This part carries a boat-trailer strap winch on its post. Measure x from mid-width, y from the edge away from the boat and z from the post face. M8 mounting bolts stand at (-27, 13), (8, 13) and (-3, 69). The drive shaft lies along x at y 15, z 53, in bushes with 16 mm (left) and 19 mm (right) seats. An M8 axle bolt at y 83.4, z 64.5 clamps an 83 mm sleeve between the two sides. On the right only, an M6 pawl bolt passes at y 16.5, z 18.5, and a 1 mm spring end at y 7, z 21.6. A 115 mm gear turns about the axle at x 28 to 32. The strap pulls towards +y at z 88 with 2.67 kN, and 4.0 kN must not break anything. It lives outdoors; 50,000 are needed a year.

Two sides and a base that must keep two pairs of bores in line suggest one folded piece: a U of 3 mm S355MC, stamped, pressed and zinc plated. The grade allows inner bends of 3 mm. The holes are pierced after forming, so bending cannot shift them. Only the spring's 1.5 mm hole is drilled, also after forming, as a punch half as thick as the sheet would break.

At 4.0 kN the pull lifts the two far bolts with 4.0 × 88 / 73 = 4.8 kN. The floor therefore has a 3 mm high cross rib at y 46 and a raised edge at the far end. Slots 10 mm wide and 14 or 16 mm long take up errors in the post's holes.

Each cheek narrows just above the floor, then widens to a 21.5 mm radius round the shaft and 12.5 mm round the axle. That leaves 12 mm of metal round the large bush and 8.4 mm round the axle bolt. The cheeks lean past the base towards the boat, which keeps the floor at 86 mm while the gear still clears it by 4 mm.

The part in CadQuery (millimetres):

```python
"""Frame."""

import cadquery as cq
from math import acos, atan2, cos, degrees, hypot, radians, sin, tan

WIDTH, BASE_LENGTH, SHEET, BEND_R = 89, 86, 3, 3
OUTER = WIDTH / 2
RIB_W, RIB_H, RIB_ANGLE = 17, 3, 35
RIBS = [(46, 66), (-5, 75)]  # y and length: the cross rib, and the one whose flank is the floor's raised front edge
SHAFT, PIVOT = (15, 53), (16.5, 18.5)
FRONT_R, REAR_R = 21.5, 12.5
FRONT_WAIST, REAR_WAIST, WAIST_R = (7.5, 10), (81, 11), 3
SLOT_W, SLOT_L, SLOT_X, SLOT_Y, SLOT_PITCH = 10, 14, -9.5, 13, 35  # for M8 bolts
REAR_SLOT = (-3, 69, 16)  # x, y and length
M6_HOLE, M8_HOLE = 6.2, 8.2
CENTRES, MESH_ANGLE = 69.4, 9.5  # a little close, as the pull takes up the bearings' play and opens the mesh
SHAFT_D = 12
JOURNAL_D = 15  # the pinion lies on one of its shoulders, the crank on the other
SMALL_BUSH = dict(bore=SHAFT_D, seat=16, collar=19.5, collar_l=4, groove=15.2, ring=1, length=6)  # DIN 471 16 x 1
LARGE_BUSH = dict(bore=JOURNAL_D, seat=19, collar=22, collar_l=7, groove=18, ring=1.2, length=8)  # DIN 471 19 x 1.2
PAWL_EYE_TURN = 134
FRAME_EYE_D, FRAME_EYE_R, DEAD_CENTRE = 1.5, 10, 28


def polar(r, angle, about=(0, 0)):
    return about[0] + r * cos(radians(angle)), about[1] + r * sin(radians(angle))


AXLE = polar(CENTRES, MESH_ANGLE, SHAFT)
FRAME_EYE = polar(FRAME_EYE_R, PAWL_EYE_TURN + DEAD_CENTRE, PIVOT)


def tangent_point(point, centre, r, side):
    """Where the line from a point touches a circle, on the side -1 (front) or 1 (rear)."""
    dy, dz = point[0] - centre[0], point[1] - centre[1]
    return polar(r, degrees(atan2(dz, dy) + side * acos(r / hypot(dy, dz))), centre)


def cheek_profile():
    bend_top = BEND_R + SHEET
    up = MESH_ANGLE + degrees(acos((FRONT_R - REAR_R) / CENTRES))
    return (
        cq.Workplane("YZ", origin=(-WIDTH, 0, 0))
        .moveTo(*FRONT_WAIST)
        .lineTo(*tangent_point(FRONT_WAIST, SHAFT, FRONT_R, -1))
        .threePointArc(polar(FRONT_R, 180, SHAFT), polar(FRONT_R, up, SHAFT))
        .lineTo(*polar(REAR_R, up, AXLE))
        .threePointArc(polar(REAR_R, 0, AXLE), tangent_point(REAR_WAIST, AXLE, REAR_R, 1))
        .lineTo(*REAR_WAIST)
        .lineTo(BASE_LENGTH, bend_top)
        .lineTo(BASE_LENGTH, 0)
        .lineTo(0, 0)
        .lineTo(0, bend_top)
        .close()
        .extrude(2 * WIDTH)
        .edges(cq.selectors.NearestToPointSelector((0, *FRONT_WAIST)))
        .fillet(WAIST_R)
        .edges(cq.selectors.NearestToPointSelector((0, *REAR_WAIST)))
        .fillet(WAIST_R)
    )


SLOTS = [(SLOT_X - SLOT_PITCH / 2, SLOT_Y, SLOT_L), (SLOT_X + SLOT_PITCH / 2, SLOT_Y, SLOT_L), REAR_SLOT]
CHEEK_HOLES = [(-1, AXLE, M8_HOLE), (1, AXLE, M8_HOLE), (1, PIVOT, M6_HOLE), (1, FRAME_EYE, FRAME_EYE_D),
               (-1, SHAFT, SMALL_BUSH["seat"]), (1, SHAFT, LARGE_BUSH["seat"])]
CHEEK_TOP = AXLE[1] + 2 * REAR_R


def rib(layer, y, length):
    """All that lies under the floor's lower (layer 0) or upper (layer 1) face, at a rib."""
    lift = layer * SHEET
    wider = 2 * lift * tan(radians(RIB_ANGLE / 2))
    ridge = (
        cq.Workplane(origin=(0, y, lift))
        .slot2D(length + wider, RIB_W + wider)
        .extrude(RIB_H, taper=90 - RIB_ANGLE)
    )
    foot = cq.selectors.BoxSelector(
        (1 - WIDTH, y - RIB_W + 1, lift - 0.1), (WIDTH - 1, y + RIB_W - 1, lift + 0.1)
    )
    return (
        cq.Workplane(origin=(0, y, lift - SHEET))
        .box(2 * WIDTH, 2 * RIB_W, SHEET, centered=(True, True, False))
        .union(ridge)
        .faces(">Z").edges().fillet(BEND_R + lift)
        .edges(foot).fillet(BEND_R + SHEET - lift)
    )


def channel(layer):
    """The room within the ribbed U's outer (layer 0) or inner (layer 1) face."""
    lift = layer * SHEET
    form = (
        cq.Workplane(origin=(0, 0, lift))
        .box(WIDTH - 2 * lift, 4 * BASE_LENGTH, CHEEK_TOP, centered=(True, True, False))
        .edges("|Y").edges("<Z").fillet(BEND_R + SHEET - lift)
    )
    for y, length in RIBS:
        form = form.cut(rib(layer, y, length))
    return form


outer, inner, cheek = channel(0), channel(1), cheek_profile()
frame = cheek.intersect(outer).cut(inner)
for x, y, length in SLOTS:
    frame = frame.cut(cq.Workplane(origin=(x, y, 0)).slot2D(length, SLOT_W, 90).extrude(SHEET))
for side, centre, d in CHEEK_HOLES:
    frame = frame.cut(
        cq.Workplane("YZ", origin=(side * OUTER, *centre)).circle(d / 2).extrude(1.5 * SHEET, both=True)
    )

result = frame
```
